Please cover the controller board on top of our robot, 60 a year. The cover keeps fingers and falling objects off it and holds its two thicker leads against a tug.

The board measures 42 x 88 mm. From its centre on the deck, x runs aft and y along its length. It stands on 15 mm spacers, so its top is 16.6 mm above the deck, and plugs stand on it. Two leads arrive from the front at y = -26 and 26. Two thicker ones leave past the end at negative y, near x = 8.

The deck is 4 mm thick and has 3.4 mm holes at y = ±48.5 for screws from below. An amplifier stands 30 mm ahead of the board's centre. Above the deck there is 130 mm of free height. The load is no more than a hand's touch, indoors.

A thin box with three openings suits powder-printed PA12, and 60 a year would not repay a mould. The outside is 48 x 108 x 40 mm with 2 mm walls. That leaves 1 mm beside the board and 21 mm above it for plugs and bent leads.

The length beyond the board holds two 8 mm square posts, 15 mm tall, 1 mm from the board's ends. Tapping screws come up through the deck into their 2.3 mm pilot holes, so no screw shows on top.

The front wall has two windows, 12 x 9 mm, level with the two leads. The end wall has one of 16 x 9 mm for the thicker pair. Just under its sill a tongue, 14 mm wide, reaches 7 mm inward; the leads are tied to it, so a pull doesn't reach the plugs. The roof has a shallow recess, 10 x 4 mm.

CAD program (CadQuery, mm):

```python
"""Controller hood."""

import cadquery as cq

PRINT_WALL = 2
SPACER_H = 15
CONTROL_PLUGS = {"harness": (15, -14), "computer": (0, -38), "encoder": (-15, -26), "amplifier": (-15, 26)}
HOOD = (48, 108, 40)
HOOD_SCREW = 48.5
HOOD_WINDOW = (12, 9, 31)
HOOD_ANCHOR = (14, 9, 2)  # tongue to which the leads are tied
HOOD_RECESS, HOOD_RECESS_Y = (10, 4, 0.6), -28
PILOT = 2.3
UP = (True, True, False)
SIDES = (-1, 1)


w, l, h = HOOD
wide, high, level = HOOD_WINDOW

hood = cq.Workplane("XY").box(w, l, h, centered=UP).edges("|Z").fillet(2)
hood = hood.cut(
    cq.Workplane("XY").box(w - 2 * PRINT_WALL, l - 2 * PRINT_WALL, h - PRINT_WALL, centered=UP)
)
hood = hood.union(
    cq.Workplane("XY")
    .pushPoints([(0, s * (HOOD_SCREW + 0.5)) for s in SIDES])
    .rect(8, 8)
    .extrude(SPACER_H)
)
hood = hood.cut(
    cq.Workplane("XY")
    .pushPoints([(0, s * HOOD_SCREW) for s in SIDES])
    .circle(PILOT / 2)
    .extrude(SPACER_H)
)
for name in ("encoder", "amplifier"):
    hood = hood.cut(
        cq.Workplane("XY")
        .box(4 * PRINT_WALL, wide, high)
        .translate((-w / 2, CONTROL_PLUGS[name][1], level))
    )
hood = hood.cut(
    cq.Workplane("XY").box(wide + 4, 4 * PRINT_WALL, high).translate((w / 6, -l / 2, level))
)
hood = hood.union(
    cq.Workplane("XY")
    .box(*HOOD_ANCHOR, centered=(True, False, False))
    .translate((w / 6, -l / 2, level - high / 2 - HOOD_ANCHOR[2]))
)
hood = hood.cut(
    cq.Workplane("XY")
    .box(*HOOD_RECESS, centered=UP)
    .translate((0, HOOD_RECESS_Y, h - HOOD_RECESS[2]))
)

result = hood
```
